Two of these carry the camera on a school robot's nose, one on each side. Pupils screw them on and off with every build.

Work from the deck's 3.2 mm hole: its centre at the deck's top face is the origin. The deck is 1.6 mm thick and ends 4 mm ahead of the hole. The flat back of the camera case must lie 14.8 mm ahead. It has a 3.4 mm hole in an ear 2.5 mm thick, 8.5 mm above the deck, and its screw comes from the front.

The battery case starts 4.2 mm behind the hole, and its lid slides forward over this part, so stay under 14 mm in height.

When the robot pushes against a wall, the lens takes 10 N straight back, 6.5 mm below the deck's top, shared by the pair. Quantity: 6,000 a year.

A bent steel angle suits a part that is screwed on 40 times a year, and 6,000 a year suit a progressive die. The sheet is 1.5 mm DC01, nickel-plated, 7.5 mm wide, bent with a 1.2 mm inner radius.

The foot is 18.6 mm long and ends 0.4 mm short of the battery case. A 3.4 mm hole takes an M3 screw from below with a nut on top. The upright is 12.25 mm high, under the lid's 14.

No nut could be held easily behind the camera's ear, so the upright's hole is drawn into a collar and tapped M3. That gives 2.8 mm of thread where the bare sheet has 1.5.

The 10 N push bends each foot by 10 × 7.3 / 2 = 36 N mm. Over 7.5 × 1.5 mm that is 13 MPa, far below the steel's yield. The free ends have 3 mm corners for the pupils' fingers.

The model, in CadQuery:

```python
"""Camera bracket. The origin is not the deck's hole but 14.8 mm ahead of it, at the deck's top, where the outer faces would meet; x runs back, z up."""

import cadquery as cq

M3_CLEAR = 3.4
SHEET_T, BEND_R = 1.5, 1.2
COLLAR_H = 1.3  # all that the hole's metal gives: 2.8 mm of thread, where an M3 nut has 2.4
BRACKET_W, BRACKET_L, BRACKET_HOLE_Z = 7.5, 18.6, 8.5
BRACKET_AT = (15, -75)
CAMERA_BACK_Y = -89.8


def bent_angle(along, up, width):
    """A sheet bent square, its outer corner at the origin."""
    return (
        cq.Workplane("XZ")
        .polyline([(0, 0), (along, 0), (along, SHEET_T), (SHEET_T, SHEET_T), (SHEET_T, up), (0, up)])
        .close()
        .extrude(width / 2, both=True)
        .edges("|Y")
        .edges(cq.selectors.NearestToPointSelector((SHEET_T, 0, SHEET_T)))
        .fillet(BEND_R)
        .edges("|Y")
        .edges(cq.selectors.NearestToPointSelector((0, 0, 0)))
        .fillet(BEND_R + SHEET_T)
    )


height = BRACKET_HOLE_Z + BRACKET_W / 2
bracket = (
    bent_angle(BRACKET_L, height, BRACKET_W)
    .edges("|Z and >X")
    .fillet(3)
    .edges("|X and >Z")
    .fillet(3)
)
bracket = bracket.cut(
    cq.Workplane("XY", origin=(BRACKET_AT[1] - CAMERA_BACK_Y, 0, 0)).circle(M3_CLEAR / 2).extrude(SHEET_T)
)

collar_plane = cq.Workplane("YZ", origin=(0, 0, BRACKET_HOLE_Z))
collar = collar_plane.circle((3 + SHEET_T) / 2).extrude(SHEET_T + COLLAR_H)  # drawn collar, tapped M3
bore = collar_plane.circle(1.5).extrude(SHEET_T + COLLAR_H)

result = bracket.union(collar).cut(bore)
```
